A domed aluminium lid closes the cable room in a robot's wrist, and release-agent spray must stay out. The joint is flat. Its outline runs tangent round five circles, measured from the centre of the large round end: radius 116 mm at the centre, radius 88 at 298 mm back and 22 to each side, and radius 22 at 466 mm back and 22 to each side. Five M6 screws hold the lid: one 102 mm ahead on the centreline, two 148 mm back and 88 out, two 406 mm back and 44 out. The lid's rim is 5 mm wide, with bosses 24 mm across at the screws. The joint closes to a 1 mm gap. Fitters open it for cable repairs. One per robot, 400 a year.

The seal is flat, so I cut it by laser from NBR sheet, which stands oil and spray. At 400 a year that needs no cutting die. The rubber is 1.2 mm thick and closes to 1 mm, a squeeze of 17%.

Only 5 mm of rim presses on it, but a 5 mm strip of this length would be hard to lay straight. I make the band 17 mm wide, with its outer edge 1 mm beyond the joint so that a fitter sees that it lies right.

Four of the screws stand about 25 mm inside the outline, beyond the band. Round ears of 13 mm radius reach them, and leave nearly 10 mm of rubber round each 6.6 mm hole. The screws then keep the gasket in its place.

The part in build123d (millimetres):

```python
"""Cable lid gasket, drawn where it lies in the wrist. The centre of the large round end is at x = 1148, z = 0, and ahead is +x; y points from the housing, whose face is at 130, to the lid."""

import math
from typing import NamedTuple
from build123d import *

PEDESTAL_H = 600
SHOULDER_X, SHOULDER_Z = 320, 780
LOWER_ARM = 1075
ELBOW_RISE = 200
POSE = {1: -48, 2: 20.5, 3: 27.5, 4: 0, 5: -56, 6: 0}
BASE = Pos(0, 0, PEDESTAL_H) * Rot(0, 0, -90)
FRAME = BASE * Rot(0, 0, POSE[1])
ARM = FRAME * Pos(SHOULDER_X, 0, SHOULDER_Z) * Rot(0, POSE[2], 0)
HOUSING = ARM * Pos(0, 0, LOWER_ARM) * Rot(0, POSE[3], 0)
TUBE = HOUSING * Pos(0, 0, ELBOW_RISE) * Rot(POSE[4], 0, 0)
X = Vector(1, 0, 0)
Y = Vector(0, 1, 0)
GASKET, SQUEEZE = 1, 0.1  # as fitted, and how far each face is pressed in
G_HALF, G_QUARTER = 20.955, 13.157  # pipe threads, ISO 228
PITCH = {3: 0.5, 4: 0.7, 5: 0.8, 6: 1, 8: 1.25, 10: 1.5, 12: 1.75, 16: 2, 24: 3, G_HALF: 1.814, G_QUARTER: 1.337}
TAP_DRILL = {3: 2.5, 4: 3.3, 5: 4.2, 6: 5, 8: 6.8, 10: 8.5, 12: 10.2, 16: 14, 24: 21, G_HALF: 19, G_QUARTER: 11.8}
CLEARANCE = {3: 3.4, 4: 4.5, 5: 5.5, 6: 6.6, 8: 9, 10: 11, 12: 13.5, 16: 17.5, 24: 25}


def point(axis, level, u=0, v=0):
    """A point at a level along an axis; u and v are the other two coordinates, in the order x, y, z."""
    return Vector(level, u, v) if abs(axis.X) > 0.5 else Vector(u, level, v) if abs(axis.Y) > 0.5 else Vector(u, v, level)


def facing(origin, way, side=None):
    """The place of a piece whose z points this way, and whose x points to that side."""
    return Location(Plane(origin, x_dir=side or (Y if abs(way.X) > 0.99 else X - way * way.X), z_dir=way))


def polar(radius, angle, centre=(0, 0)):
    return centre[0] + radius * math.cos(math.radians(angle)), centre[1] + radius * math.sin(math.radians(angle))


def corners(*points):
    """The circles of a polygon whose corners (u, v, radius) are rounded, counter-clockwise."""
    points = [(*p, 0)[:3] for p in points]
    if sum(a[0] * b[1] - a[1] * b[0] for a, b in zip(points, points[1:] + points[:1])) < 0:
        points.reverse()
    circles = []
    for before, (u, v, radius), after in zip(points[-1:] + points, points, points[1:] + points[:1]):
        back, on = (Vector(*before[:2]) - Vector(u, v)).normalized(), (Vector(*after[:2]) - Vector(u, v)).normalized()
        centre = Vector(u, v) + ((back + on) * (radius / abs(on.cross(back).Z)) if radius else Vector())
        circles.append((centre.X, centre.Y, math.copysign(radius, on.cross(back).Z)))
    return circles


def inset(circles, by):
    return [(u, v, radius - by) for u, v, radius in circles]


def outline(axis, level, circles):
    """The sketch inside a belt that runs counter-clockwise round circles (u, v, radius); a negative radius is a hollow."""
    on = lambda circle, angle: point(axis, level, *polar(circle[2], angle, circle))
    if len(circles) == 1:
        return Face(Wire.make_circle(circles[0][2], Plane(facing(point(axis, level, *circles[0][:2]), axis))))
    normals = [math.degrees(math.atan2(b[1] - a[1], b[0] - a[0]) - math.acos((a[2] - b[2]) / math.dist(a[:2], b[:2]))) for a, b in zip(circles, circles[1:] + circles[:1])]
    edges = []
    for circle, following, enter, leave in zip(circles, circles[1:] + circles[:1], normals[-1:] + normals, normals):
        if circle[2]:
            turn = (leave - enter) % 360 - 360 * (circle[2] < 0)
            edges.append(Edge.make_three_point_arc(on(circle, enter), on(circle, enter + turn / 2), on(circle, leave)))
        edges.append(Edge.make_line(on(circle, leave), on(following, leave)))
    return Face(Wire(edges))


def prism(axis, circles, start, end, mode=Mode.ADD):
    """Extrudes an outline from one level to another."""
    return extrude(outline(axis, start, circles), end - start, dir=axis, mode=mode)


class Drilling(NamedTuple):
    """A drilled hole: its mouth, the way in, and its thread or reamed size."""
    at: Vector
    way: Vector
    d: float
    depth: float
    tap: float = 0
    thread: float = 0
    ream: float = 0

    def solid(self):
        r, wide = self.d / 2, (self.tap or self.ream) / 2
        mouth = [(wide + 0.5, 0), (wide, 0.5)] if self.ream else [(wide or r, 0)]
        line = [(0, 0), *mouth, *([(wide, self.thread), (r, self.thread)] if self.tap else [(wide, self.depth)] * bool(self.ream)), (r, self.depth), (0, self.depth + 0.6 * r)]
        return Solid.revolve(outline(Y, 0, corners(*line)), 360, Axis.Z).moved(facing(self.at, self.way))


def tapped(at, way, size, thread):
    return Drilling(Vector(at), way, TAP_DRILL[size], thread + 2 * PITCH[size], size, thread)


class Bolts(NamedTuple):
    """A set of screws in a link: where their heads bear, the way their shanks point, and the thickness that they clamp."""
    link: Location
    size: float
    length: float
    heads: list
    way: Vector
    grip: float

    def clear(self):
        return [Drilling(Vector(p), self.way, CLEARANCE[self.size], self.grip + 0.5) for p in self.heads]

    def threads(self, through=0):
        depth = through + 2 * PITCH[self.size] if through else math.ceil(self.length - self.grip + 1.5 * PITCH[self.size])
        return [tapped(Vector(p) + self.way * self.grip, self.way, self.size, depth) for p in self.heads]

    def spot_faces(self, d, depth):
        return [Seat(Vector(p), -self.way, d, depth) for p in self.heads]

    def places(self):
        return [self.link * facing(p, -self.way) for p in self.heads]


class Seat(NamedTuple):
    """A machined round face or bore: the middle of its floor and the way out. A boss may stay in it; lead chamfers the bore's mouth or the boss's end; a fine one holds a press fit."""
    at: Vector
    out: Vector
    d: float
    depth: float
    lead: float = 0
    boss: float = 0
    fine: bool = False

    def solid(self):
        r, core, top, lead = self.d / 2, self.boss / 2, self.depth, self.lead
        rim = [(r, top - lead), (r + lead, top)] if lead and not core else [(r, top)]
        hub = [(core - lead, top), (core, top - lead)] if lead and core else [(core, top)]
        return Solid.revolve(outline(Y, 0, corners((core, 0), (r, 0), *rim, *hub)), 360, Axis.Z).moved(facing(self.at, self.out))


def machine(*groups):
    """Takes seats, flats and holes out of the piece that is being built."""
    for features in groups:
        add([feature.solid() for feature in features], mode=Mode.SUBTRACT)


CHEEK_FACE = 130
CABLE_CHEEK = [(682, 22, 22), (682, -22, 22), (850, -22, 88), (1148, 0, 116), (850, 22, 88)]
CABLE_LID_BOLTS = Bolts(TUBE, 6, 20, [(x, CHEEK_FACE + GASKET + 9, z) for x, z in ((742, 44), (742, -44), (1000, 88), (1000, -88), (1250, 0))], -Y, GASKET + 9)
axis = Y
level = CHEEK_FACE
outside = inset(CABLE_CHEEK, -1)
inside = inset(CABLE_CHEEK, 16)
holes = CABLE_LID_BOLTS.clear()
ears = [(x, z, 13) for x, _, z in CABLE_LID_BOLTS.heads]

with BuildPart() as gasket:
    faces = level - SQUEEZE, level + GASKET + SQUEEZE
    prism(axis, outside, *faces)
    if inside:
        prism(axis, inside, *faces, Mode.SUBTRACT)
    for ear in ears:
        prism(axis, [ear], *faces)
    machine([Seat(h.at + axis * (level - 1 - h.at.dot(axis)), axis, h.d, GASKET + 2) for h in holes])

result = gasket.part
```
